Where the removable dust bin of a floor robot stands on the chassis, the air path from the floor must be sealed against 2,000 Pa of suction. Both the chassis and the bin have an opening of 13 × 84 mm with 3 mm corner radii, one above the other, with a gap of 1.4 mm between the flat faces; ahead of the opening the bin's flat underside is only about 3.9 mm wide. The bin is set down and lifted straight up by hand, magnets hold it with about 9 N, of which another seal already uses 2.3 N, and the joint sees dust daily; 50,000 robots a year.

The magnets leave less than 7 N for this seal, so it must be soft: semi-closed-cell EPDM foam of about 4 kPa when squeezed by a third. Open-cell foam can be as soft, but at so light a squeeze the fan would draw air sideways through the lip.

It is a flat frame round the opening, 2 mm thick. In the 1.4 mm gap it is squeezed by 30 %, which takes up uneven faces. The lip is 3.5 mm wide all round, as much as the bin's flat strip ahead of the opening can cover. That gives about 700 mm² of foam, and 700 mm² × 4 kPa = 2.8 N, so the bin stays down.

The inside matches the opening exactly, with its 3 mm corners, so no edge stands in the air stream to catch hair. The outer corners have a 6 mm radius. A flat shape like this is cut from self-adhesive sheet on a steel-rule die and stuck to the chassis, where the lifted bin can't carry it away.

The model, in FreeCAD:

```python
"""Inlet gasket."""

import FreeCAD as App
import Part
from FreeCAD import Vector

MOUTH = (13, 84)


def rect(x0, x1, y0, y1, r):
    up = Vector(0, 0, 1)
    return Part.Face(Part.Wire([
        Part.makeLine(Vector(x0 + r, y0, 0), Vector(x1 - r, y0, 0)),
        Part.makeCircle(r, Vector(x1 - r, y0 + r, 0), up, 270, 360),
        Part.makeLine(Vector(x1, y0 + r, 0), Vector(x1, y1 - r, 0)),
        Part.makeCircle(r, Vector(x1 - r, y1 - r, 0), up, 0, 90),
        Part.makeLine(Vector(x1 - r, y1, 0), Vector(x0 + r, y1, 0)),
        Part.makeCircle(r, Vector(x0 + r, y1 - r, 0), up, 90, 180),
        Part.makeLine(Vector(x0, y1 - r, 0), Vector(x0, y0 + r, 0)),
        Part.makeCircle(r, Vector(x0 + r, y0 + r, 0), up, 180, 270),
    ]))


def patch(x, y, size, r, grow=0):
    """A rectangle about x, y."""
    return rect(x - size[0] / 2 - grow, x + size[0] / 2 + grow, y - size[1] / 2 - grow, y + size[1] / 2 + grow, r)


height = Vector(0, 0, 2)
gasket = patch(0, 0, MOUTH, 6, 3.5).extrude(height).cut(patch(0, 0, MOUTH, 3).extrude(height))

result = gasket
Part.show(result)
```
